Used rinse water and nitrogen from two wafer chambers come down together. In the base of the machine they must part: water to the drain, gas to the exhaust. Design the vessel's body; flat PVC end plates, 15 mm thick, close it at front and rear.

- Datum: the vertical axis of the front inlet, and the floor.
- Two upright PVC inlet sockets, 54 mm outside, the second 92 mm behind the first. Their lower ends are 203 mm above the floor.
- Both outlets leave through the rear plate, 30 mm to the right of the inlets: drain pipe 42.2 mm outside, axis at 132 mm; exhaust pipe 50 mm outside, axis at 213 mm.
- Room: 45 mm to the left of the datum; from 82 to 300 mm above the floor.
- Flow: 13 L/min of water, at most 400 L/min of nitrogen, heated to 100 °C before the chambers; no pressure.
- 40 a year.

Gas drops its water when it slows down, so the body needs a large section and little else. I use a level piece of PVC pipe, 140 mm outside with a 5.4 mm wall, sawn to 220 mm. PVC stands the water and can be cemented; with hot gas it is to be tested.

The pipe's axis lies 175 mm above the floor. The 129 mm bore takes both outlets one above the other, with the drain close to the bottom and the exhaust close to the top. Even in the upper half alone, 400 L/min moves at 0.0067 / 0.0066 = 1 m/s.

The inlets enter from above, 30 mm left of the axis, which keeps the body 5 mm inside the room on that side. Their holes are 54.1 mm, for a thin film of cement. They lie 42.7 and 134.8 mm from the front end. That leaves 58 mm between the second hole and the rear plate.

Nothing in the body keeps gas out of the drain: without a trap, that pipe stands open when no water runs and takes part of the nitrogen. So I ask the drain pipe's designer for a trap with a 50 mm water seal behind the machine, its outlet level with the pipe. That holds back 5 mbar, and each rinse refills it. With the pipe's 32.5 mm bore, the trap reaches 50 + 32.5 + 21.1 = 104 mm below the drain's axis, which leaves 28 mm above the floor. The machine must not be used without it.

CAD program (FreeCAD, mm):

```python
"""Separator.

The origin is the middle of the pipe's front end: 30 mm to the right of the front inlet's axis,
42.7 mm in front of it and 175 mm above the floor. x points to the left, y up and z to the rear.
"""

import FreeCAD as App
import Part
from FreeCAD import Vector

GLUE_PLAY = 0.1
SKIRT_Z = 55  # lower edge of the skins
BASE_H = 515
CHAMBER_H = 530
TILT = 10  # the chamber fronts lean back, and the spin axes fall to the rear
KNEE_Z = SKIRT_Z + BASE_H
AXIS_UP = 310  # spin axis, up its panel
OUTLET_Y = 358
OUTLET_Z = -165
DROP_X = -165
TANK_X = -135
TANK_Y = 335
TANK_L = 220
TANK_D = 140
TANK_WALL = 5.4
INLET_D = 54

SLANT = App.Placement(Vector(0, 0, KNEE_Z), App.Rotation(Vector(1, 0, 0), -TILT))


def point(k, x, y, z):
    """A point of module k in the cabinet."""
    return SLANT.multVec(Vector(x, y, z + AXIS_UP + k * CHAMBER_H))


OUTLETS = [point(k, DROP_X, OUTLET_Y, OUTLET_Z) for k in (0, 1)]

# water leaves at the bottom, nitrogen at the top
tank = Part.makeCylinder(TANK_D / 2, TANK_L)
tank = tank.cut(Part.makeCylinder(TANK_D / 2 - TANK_WALL, TANK_L))
for outlet in OUTLETS:
    place = Vector(TANK_X - DROP_X, TANK_D / 2, outlet.y - TANK_Y)
    tank = tank.cut(Part.makeCylinder((INLET_D + GLUE_PLAY) / 2, TANK_D / 2, place, Vector(0, -1, 0)))

result = tank
Part.show(result)
```
